At the rear end of a permanent-magnet rotor, something must take the balancing correction, up to 40 g mm, and close off the magnets' ends. Its neighbours, measured from the rotor iron's end face, are a shaft seat of 23.05 mm diameter from 1 to 7 mm, two pips of 5 mm diameter that stand out 1.5 mm at 18 mm from the axis, and a glass wrap 56.6 mm inside that runs 4 mm past the face and needs support. The rotor spins at 3000 rpm and is threaded through a 58 mm stator bore at assembly; 20,000 rotors are built a year.

Steel here would lead flux across the magnets' ends, so the ring is aluminium 6061-T6, turned from tube.

- It is 56.6 mm across, level with the magnets, so the wrap runs straight onto it and bonds there. It still passes the 58 mm bore.
- A recess 44 mm across and 2 mm deep clears the 1.5 mm pips. The face outside it bears on the iron.
- The other side has a cup 50 mm across and 4 mm deep for balancing putty. Its rim stands outside the putty, so rotation presses the putty into the cup and not out of it. Putty of 2 g/cm³ that fills the cup's depth from the rim to 9 mm inward, over 81° of the circle, has its centre of mass about 19 mm from the axis, so 40 g mm takes 2.1 g.
- A 4 mm web remains between recess and cup. Its 23 mm bore presses on the 23.05 mm seat, with a 0.5 mm lead-in to start it square.

The model, in CadQuery:

```python
"""Rear balance ring."""

import cadquery as cq

LEAD_IN = 0.5
REAR_RING_BORE = 23
CORE_D = 49
MAGNET_T = 3.8
ROTOR_D = CORE_D + 2 * MAGNET_T
RING_T, RING_RECESS, RING_CUP = 10, (44, 2), (50, 4)  # diameter, depth: room for the pips, and a cup that takes 40 g mm of balancing putty


def half_section(corners):
    """A sketch to revolve about z, through corners (radius, z)."""
    return cq.Workplane("XZ").polyline(corners).close()


RING_RIM = [(ROTOR_D / 2 - LEAD_IN, 0), (ROTOR_D / 2, LEAD_IN), (ROTOR_D / 2, RING_T)]


def ring_inside(bore):
    """From the face that lies on the cores: the recess, the bore with its lead-in, and the cup."""
    (recess_d, recess), (cup_d, cup) = RING_RECESS, RING_CUP
    return [
        (recess_d / 2, 0), (recess_d / 2, recess), (bore / 2 + LEAD_IN, recess), (bore / 2, recess + LEAD_IN),
        (bore / 2, RING_T - cup), (cup_d / 2, RING_T - cup), (cup_d / 2, RING_T),
    ]


bore = REAR_RING_BORE

result = half_section(ring_inside(bore) + RING_RIM[::-1]).revolve(360, (0, 0, 0), (0, 1, 0))
```
